A 6 kg wire feeder rides on a welding robot's elbow, and this part carries it. Measure along from the elbow's joint axis, forward positive, and across from the centreline.

The elbow has a flat shelf with four M8 threads at 70 and 126 mm, 34 mm to each side. The feeder, 140 mm wide, is screwed down at -98 and -134 mm, 45 mm to each side, through insulating bushes of 10 mm outside diameter that enter from below. Its two front feet only rest, at 100 mm, 56 mm to each side. An insulating sheet lies under the whole feeder.

The elbow tips the feeder over and jerks it: allow 180 N at its centre of mass, 100 mm ahead of the rear screws. A cover with screw heads stands at 148 mm, and the upper arm swings past 98 mm from the centreline. Build rate: 300 a year.

Shelf and feeder are both flat and parallel, so a plain plate joins them with no bends. I laser cut it from 6.35 mm S235 and powder coat it.

It is 318 x 140 mm, the feeder's own width, and runs from -176 to 142 mm. That supports the front feet and stops 6 mm short of the cover's screw heads.

When the elbow tips over, the front feet lift and the rear screws take everything: 180 N × 0.1 m = 18 N m. The weakest section is through two of their holes, (140 - 2 × 11) × 6.35² / 6 = 793 mm³, which gives at most 23 MPa. That is a tenth of the yield strength, and it leaves the plate stiff enough to carry the feeder without ribs.

The rear holes are 11 mm, for the 10 mm bushes. The four over the shelf are 9 mm, for M8 screws.

The part in build123d (millimetres):

```python
"""Feeder bracket."""

import math
from build123d import *

CLEAR = {3: 3.4, 4: 4.5, 5: 5.5, 6: 6.6, 8: 9, 10: 11, 12: 13.5, 16: 18}
SHELF_Z = 91
BACK_X = 154
FEEDER_BACK = -162
FEEDER_W = 140
BRACKET_T = 6.35


def point(axis, spot, level):
    u, v = spot[:2]
    return Vector({"X": (level, u, v), "Y": (u, level, v), "Z": (u, v, level)}[axis])


def way(axis, sign=1):
    return point(axis, (0, 0), math.copysign(1, sign))


def facing(axis, spot, level, sign=1, turn=0):
    """A place whose Z points along the axis."""
    return Plane(point(axis, spot, level), point(axis, (1, 0), 0), way(axis, sign)).location * Rot(0, 0, turn)


def polar(r, angle, about=(0, 0)):
    return about[0] + r * math.cos(math.radians(angle)), about[1] + r * math.sin(math.radians(angle))


def grid(us, vs):
    return [(u, v) for u in us for v in vs]


def oblong(u0, u1, v0, v1, r):
    """The corner circles of a rounded rectangle."""
    return [(u0 + r, v0 + r, r), (u1 - r, v0 + r, r), (u1 - r, v1 - r, r), (u0 + r, v1 - r, r)]


def tangents(circles):
    """For a band stretched counter-clockwise round circles (u, v, r): the angle at which it leaves each for the next."""
    return [math.degrees(math.atan2(b[1] - a[1], b[0] - a[0]) - math.acos((a[2] - b[2]) / math.dist(a[:2], b[:2]))) for a, b in zip(circles, circles[1:] + circles[:1])]


def outline(axis, circles, level):
    """The face inside that band."""
    if len(circles) == 1:
        return Face(Wire.make_circle(circles[0][2], Plane(facing(axis, circles[0], level))))
    leaves, edges = tangents(circles), []
    on = lambda circle, angle: point(axis, polar(circle[2], angle, circle), level)
    for k, circle in enumerate(circles):
        come, go = leaves[k - 1], leaves[k]
        edges.append(Edge.make_three_point_arc(on(circle, come), on(circle, come + (go - come) % 360 / 2), on(circle, go)))
        edges.append(Edge.make_line(on(circle, go), on(circles[(k + 1) % len(circles)], go)))
    return Face(Wire(edges))


def prism(axis, circles, start, end, draft=0):
    """A rounded prism that narrows by the draft from start to end."""
    face, run = outline(axis, circles, start), way(axis) * (end - start)
    if not draft:
        return Solid.extrude(face, run)
    less = abs(end - start) * math.tan(math.radians(draft))
    if len(circles) == 1:
        return Solid.make_cone(circles[0][2], circles[0][2] - less, abs(end - start), Plane(facing(axis, circles[0], start, end - start)))
    return Solid.make_loft([face.outer_wire(), outline(axis, [(u, v, r - less) for u, v, r in circles], end).outer_wire()], ruled=True)


def rod(axis, spot, d, start, end):
    return prism(axis, [(*spot, d / 2)], start, end)


def machine(cuts):
    """Takes the cuts out of the part that is being built."""
    for cut in cuts:
        add(cut.solids(), mode=Mode.SUBTRACT, clean=False)


SHELF_SCREWS = grid((70, 126), (-34, 34))


def plate(face, thickness, axis, cuts=(), less=()):
    with BuildPart() as piece:
        extrude(face, thickness, dir=way(axis))
        for solid in less:
            add(solid, mode=Mode.SUBTRACT)
        machine(cuts)
    return piece.part


def pierced(axis, spots, d, start, end):
    return [rod(axis, spot, d, start, end) for spot in spots]


FEEDER_FEET, FEEDER_SEAT = grid((-134, -98), (-45, 45)), oblong(FEEDER_BACK - 14, BACK_X - 12, -FEEDER_W / 2, FEEDER_W / 2, 10)
FEEDER_BUSH = 10

holes = [pierced("Z", SHELF_SCREWS, CLEAR[8], 0, 200), pierced("Z", FEEDER_FEET, CLEAR[FEEDER_BUSH], 0, 200)]

result = plate(outline("Z", FEEDER_SEAT, SHELF_Z), BRACKET_T, "Z", less=holes)
```
